A motorcycle footrest swings 90° on an upright 8 mm pin, from pointing rearwards to pointing outwards, and this bracket joins that pin to a 16 mm round steel bar whose near side is 20 mm inboard of the pin's axis. From that axis, the footrest's steel root is 31 mm high, 20 mm wide and reaches 12 mm back, apart from a heel 22 mm high that reaches 16 mm and must be stopped there when open; a sprung flat plate across the footrest must rest on the bracket 18.5 mm from the axis in both positions and be pushed 3 to 6 mm further between them, and a 31.6 mm square tie plate closes the bracket's forward end with its inner face 19.5 mm away. A foot puts 650 N down, 82.5 mm outboard of the pin, in rain and salt, on each of 50,000 a year.

Two cheeks and a back, folded from one 4 mm strip of S355MC in a progressive die, give the pin two supports and the heel a flat stop 16 mm behind it. The cheeks are 32 mm apart, which leaves the root 1 mm of play.

The root rests on the lower cheek. With 650 N at the cheek's outer edge, 30.5 mm from the bend, a section 33.5 × 4 mm sees 222 MPa before the tie plate helps; 3 mm plate would see 395 MPa and yield.

The cheeks' outer and rear edges both lie 18.5 mm from the pin, as seats for the sprung plate. The R8 corner between them is the cam: it lifts the plate (18.5 − 8) × 0.414 = 4.3 mm.

Inside bend radii are 4 mm, one thickness. The 8.2 mm pin holes stay 7.9 mm clear of the bends.

The part in FreeCAD (millimetres):

```python
"""Clevis."""

import FreeCAD as App
import Part
from FreeCAD import Vector

pivot_d = 8.2
clevis_t, clevis_r, clevis_gap = 4, 4, 32
clevis_back = 16  # pivot to the face that stops the heel, and so the heel's length
clevis_left, clevis_right = 21.5, 12
taper_from = 3  # behind the pivot, where the cheeks start to narrow to the back
cam_flat, cam_r, cheek_r = 18.5, 8, 6  # pivot to both detent edges, the corner between them, and the idle corner
clevis_h = clevis_gap + 2 * clevis_t
cheek_corners = [(-clevis_left, -cam_flat), (cam_flat, -cam_flat), (cam_flat, taper_from), (clevis_right, clevis_back - clevis_r)]


def section(grow):
    height = clevis_gap + 2 * grow
    box = Part.makeBox(
        clevis_left + cam_flat,
        cam_flat + clevis_back + grow,
        height,
        Vector(-clevis_left, -cam_flat, -height / 2),
    )
    back_edges = [
        e for e in box.Edges
        if e.BoundBox.XLength > 1 and e.CenterOfMass.y > clevis_back + grow - 0.01
    ]
    return box.makeFillet(clevis_r + grow, back_edges)


outline = cheek_corners + [(clevis_right, clevis_h), (-clevis_left, clevis_h)]
wire = Part.makePolygon([Vector(x, y, -clevis_h) for x, y in outline + outline[:1]])
cheek = Part.Face(wire).extrude(Vector(0, 0, 2 * clevis_h))
for corner, radius in zip(cheek_corners, (cheek_r, cam_r, clevis_t)):
    point = Vector(*corner, 0)
    edge = min(cheek.Edges, key=lambda e: e.CenterOfMass.distanceToPoint(point))
    cheek = cheek.makeFillet(radius, [edge])

pivot = Part.makeCylinder(pivot_d / 2, 2 * clevis_h, Vector(0, 0, -clevis_h))

result = section(clevis_t).cut(section(0)).common(cheek).cut(pivot).removeSplitter()
Part.show(result)
```
